This piece carries both rear wheel drives of a small load cart under its two chassis rails. 300 are needed a year.

Datum: the axle line and the cart's middle plane; x forward, z up.
- Rails: undersides at z = 101, from 145 to 180 mm each side of the middle. Weldable steel.
- Drives: each bears on a vertical face 178 mm from the middle. It has a 36 mm centring boss, 8 mm high, and four M6 screws on a 112 mm circle at 30, 120, 210 and 300 degrees from forward.
- Each drive goes in from outside with its cable gland, 17.3 mm across, standing 35 mm from the axle at 165 degrees. The cable already ends in a plug, 23 mm across.
- A 7 mm motor cable runs along x at 80 mm each side and must be tied down.
- Gusset: a 5 mm plate across the cart, welded between the legs and under the top at x = 75 to 80. Its toes end at z = -13.
- Loads per wheel, 252 mm from the middle: 400 N upward and 240 N sideways at the floor, 100 mm below the axle.
- Stay at least 25 mm above the floor.

Two parallel faces joined under the rails suggest one U-shaped plate: a single laser blank with two bends, so that both drive patterns come from the same cut. I use 6 mm S355 with a 9 mm inside bend radius.

The top is 68 mm wide. Where a leg leaves its bend, 186 mm above the floor, weight gives 400 N x 77 mm and scrub 240 N x 186 mm, together 75 N m. Over 68 x 6 mm that is 185 MPa, about half of yield; S235 would have little left. The gusset's help is not counted.

Around the axle the leg widens to a 66 mm radius, which backs the 112 mm screw circle and ends 34 mm above the floor. Its front edge runs straight down to z = -16, so that the gusset has plate to be welded to. The centre hole is 36.5 mm. A 20 mm wide slot runs from it to the gland's place, so the drive slides in with its gland and plug fitted: the plug goes through the centre hole first, and the cable then moves out along the slot. Pairs of 7 mm holes in the top take the cable ties.

Apart from the drive's holes and slot, each leg stays whole. The gusset's weld runs down the leg just behind x = 75, and even a 6 mm hole at x = 71 would end 1 mm from the gusset, in the weld's way.

The part in CadQuery (millimetres):

```python
"""Rear bridge."""

import math
import cadquery as cq

AXLE_Z = 100
LEG_Y = 188
DRIVE_ANGLE = 165  # direction from the axle to the cable gland, in degrees from forward
MOUNT_ANGLES = (45, 135, 225, 315)
OUTLET_R = 35
HOUSING_PCD = 112
END_BACK = -10
END_PILOT_D = 36
GLAND_SLOT = 20  # in each rear leg
RAIL = 35
RAIL_Z = 218.5
RAIL_BOTTOM = RAIL_Z - RAIL / 2
TIE_HOLE = 7
TIE_HOLES = (-6.5, 6.5)
REAR_TIE = (46, 80)
BRIDGE_T, BRIDGE_R, LEG_R, LEG_STEP = 6, 9, 66, -16
BRIDGE_TOP = RAIL_BOTTOM - AXLE_Z
REAR_LEG_Y = LEG_Y + END_BACK - BRIDGE_T
REAR_SPAN = (12, 80)
CLEAR = {3: 3.4, 4: 4.5, 5: 5.5, 6: 6.6, 8: 9}  # ISO 273 clearance holes


def polar(radius, angle):
    return radius * math.cos(math.radians(angle)), radius * math.sin(math.radians(angle))


def block(half_width, top, radius):
    """A long block with its two upper edges rounded, reaching well below the legs."""
    bottom = -2 * LEG_R
    return (
        cq.Workplane("XY", origin=(0, 0, bottom))
        .box(4 * LEG_R, 2 * half_width, top - bottom, centered=(True, True, False))
        .edges("|X and >Z")
        .fillet(radius)
    )


def bridge(back, reach, inside, thick, radius, blend, holes, ties, slot=0):
    """The bent plate that carries both drives of an axle; holes are (diameter, x, z) in each leg, and a slot lets a drive's gland through beside the middle one."""
    outside = inside + thick
    throat = BRIDGE_TOP - 30
    channel = block(outside, BRIDGE_TOP, radius + thick).cut(block(inside, BRIDGE_TOP - thick, radius))

    # side outline, across the full width
    outline = [(reach, LEG_STEP), (reach, BRIDGE_TOP), (back, BRIDGE_TOP), (back, throat), polar(LEG_R, 112), (0, LEG_STEP)]
    side = (
        cq.Workplane("XZ")
        .circle(LEG_R)
        .extrude(outside, both=True)
        .union(cq.Workplane("XZ").polyline(outline).close().extrude(outside, both=True))
    )
    side = side.edges("|Y").filter(lambda e: abs(e.Center().z - LEG_STEP) < 0.1).fillet(2)
    side = side.edges("|Y").edges(cq.selectors.NearestToPointSelector((back, 0, throat))).fillet(blend)
    plate = channel.intersect(side)

    for d, x, z in holes:
        plate = plate.cut(cq.Workplane("XZ").center(x, z).circle(d / 2).extrude(outside + 1, both=True))
    if slot:
        length, width = slot
        plate = plate.cut(
            cq.Workplane("XZ")
            .center(*polar(length / 2, DRIVE_ANGLE))
            .slot2D(length + width, width, DRIVE_ANGLE)
            .extrude(outside + 1, both=True)
        )
    return plate.cut(
        cq.Workplane("XY", origin=(0, 0, BRIDGE_TOP))
        .pushPoints(tie_holes(ties))
        .circle(TIE_HOLE / 2)
        .extrude(-thick)
    )


def tie_holes(ties):
    return [(x, side * y + step) for x, y in ties for side in (-1, 1) for step in TIE_HOLES]


holes = [(END_PILOT_D + 0.5, 0, 0)] + [(CLEAR[6], *polar(HOUSING_PCD / 2, DRIVE_ANGLE + a)) for a in MOUNT_ANGLES]

result = bridge(*REAR_SPAN, REAR_LEG_Y, BRIDGE_T, BRIDGE_R, 18, holes, [REAR_TIE], (OUTLET_R, GLAND_SLOT))
```
